- Purpose: bolts under a robotic mower's chassis and carries the upright swivel stem of a rear caster. The stem turns freely and also slides 8 mm, to sense lifting.
- Datum: the chassis's flat underside, on the swivel axis.
- Chassis: a round pocket above the axis, 26.6 mm across at its mouth. Blind screw holes for 3.5 mm screws lie 33 mm left and right (2 mm to the rear), and 28 mm to the front.
- Stem bearings: two flanged plain bushes, 12 mm outside, 7 mm long, flange 18 x 1 mm, pressed in from the ends. The lower flange rests 28 mm below the datum.
- The caster's fork turns right under that flange.
- Load: 167 N upward, 18 mm behind the axis, together with 83 N rearward, 89 mm below the datum.
- Mud, water, 0 to 45 °C. 40,000 a year.

The bushes must stand in line or the stem won't drop, so one piece holds both. It is moulded in PA6-GF30, stiff enough for the load. The bore is cored small, then drilled and reamed to 12 mm in one pass, with a lead-in at each end.

The load tips the stem with 167 × 18 + 83 × 64 = 8,300 N mm about the lower bush. Over the 22 mm between the bushes that is about 380 N on the upper one, or 5.4 MPa on its 10 x 7 mm. The lower one takes the 83 N as well: about 460 N, or 6.6 MPa. A shorter tube would raise both.

The tube is 18 mm across at its foot, as wide as the bush flange that it backs. Four ribs tie it to a 3 mm plate, 80 mm wide, that spreads the load to the three screws. A low ring of 26.2 mm on top enters the chassis pocket and centres the holder, so the screws only clamp. Inside, the ring leaves 22 mm for the upper flange.

The model, in build123d:

```python
"""Caster holder. Heights count from the ground: the datum lies at z = DECK_Z, on the z axis; y points to the rear."""

import math
from build123d import *

WALL = 3
RIB = 1.8
LEAD_IN = 0.4
MID_CLEAR = 4.1
DECK_Z = 132
FORK_TOP = 103
POCKET_D = 26
HOLDER_SCREWS = [(33, 2), (-33, 2), (0, -28)]
STEM_BUSH_D = 12


def tan(degrees):
    return math.tan(math.radians(degrees))


def rect(x0, x1, y0, y1, r):
    return [(x1, y0, r), (x1, y1, r), (x0, y1, r), (x0, y0, r)]


def both(half):
    """The corners of a symmetric outline, from those of its left half."""
    return [*half, *[(-x, *rest) for x, *rest in half[::-1] if x]]


def outline(corners, z=0, inset=0):
    """A loop through corners (x, y, radius), anticlockwise, moved inward by inset; z is one height, or one for each corner."""
    flat = [Vector(x, y) for x, y, _ in corners]
    points, radii = [], []
    for k, p in enumerate(flat):
        a, b = (p - flat[k - 1]).normalized(), (flat[(k + 1) % len(flat)] - p).normalized()
        points.append(p + Vector(-a.Y - b.Y, a.X + b.X) * (inset / (1 + a.dot(b))) + Vector(0, 0, z[k] if isinstance(z, list) else z))
        radii.append(corners[k][2] and max(corners[k][2] - inset * math.copysign(1, a.cross(b).Z), 0.2))
    if not any(radii):
        return Wire.make_polygon(points)
    bends = []
    for k, (p, r) in enumerate(zip(points, radii)):
        a, b = (p - points[k - 1]).normalized(), (points[(k + 1) % len(points)] - p).normalized()
        reach = r * tan(a.get_angle(b) / 2)
        bends.append((p - a * reach, [Edge.make_tangent_arc(p - a * reach, a, p + b * reach)] if r else [], p + b * reach))
    return Wire([e for (_, arc, end), (start, _, _) in zip(bends, bends[1:] + bends[:1]) for e in (*arc, Edge.make_line(end, start))])


def tapered(corners, z0, z1, draft=1, inset=0):
    """A drafted block: the outline holds at z0 and shrinks toward z1."""
    return Solid.make_loft([outline(corners, z0, inset), outline(corners, z1, inset + abs(z1 - z0) * tan(draft))], ruled=True)


def rib(a, b, z0, z1, t=RIB):
    """A drafted rib from a to b in plan, t thick at its root z0."""
    way = Vector(*b) - Vector(*a)
    return Pos(*a) * Rot(0, 0, math.degrees(math.atan2(way.Y, way.X))) * tapered(rect(0, way.length, -t / 2, t / 2, 0), z0, z1, 0.6)


def turned(*profile):
    """A solid of revolution about z, from points (r, z)."""
    return Solid.revolve(Face(Wire.make_polygon([(r, 0, z) for r, z in profile])), 360, Axis.Z)


def boss(d, z0, z1, at=(0, 0), draft=0.75):
    """A drafted round boss that stands on z0 and is d across at its tip z1."""
    return Pos(*at) * turned((0, z0), (d / 2 + abs(z1 - z0) * tan(draft), z0), (d / 2, z1), (0, z1))


def rod(d, z0, z1, at=(0, 0)):
    return Solid.make_cylinder(d / 2, abs(z1 - z0), Plane((*at, min(z0, z1))))


def reamed(d, z0, z1, at=(0, 0)):
    """The bore for pressed-in bushes, with a lead-in at each end."""
    return Pos(*at) * turned((0, z0), (d / 2 + LEAD_IN, z0), (d / 2, z0 + LEAD_IN), (d / 2, z1 - LEAD_IN), (d / 2 + LEAD_IN, z1), (0, z1))


def tube(bore, d, z0, z1):
    return turned((bore / 2, z0), (d / 2, z0), (d / 2, z1), (bore / 2, z1))


def cut(*solids):
    add(list(solids), mode=Mode.SUBTRACT, clean=False)


def join(*solids):
    add(list(solids), clean=False)


foot = FORK_TOP + 1
with BuildPart() as holder:
    join(tapered(both([(6, -35, 6), (40, -4, 6), (40, 8, 6), (12, 22, 8)]), DECK_Z, DECK_Z - WALL, 1), boss(18, DECK_Z - 1, foot), tube(POCKET_D - 4, POCKET_D + 0.2, DECK_Z - 1, DECK_Z + 2.5))
    join(*[Rot(0, 0, a) * (rib((7.5, 0), (19, 0), DECK_Z - 1, foot + 2, 2.6) & boss(19, DECK_Z, foot, draft=20)) for a in (0, 90, 180, 270)])
    cut(reamed(STEM_BUSH_D, foot, DECK_Z), *[rod(MID_CLEAR, DECK_Z - 4, DECK_Z + 1, at) for at in HOLDER_SCREWS])

result = holder.part
```
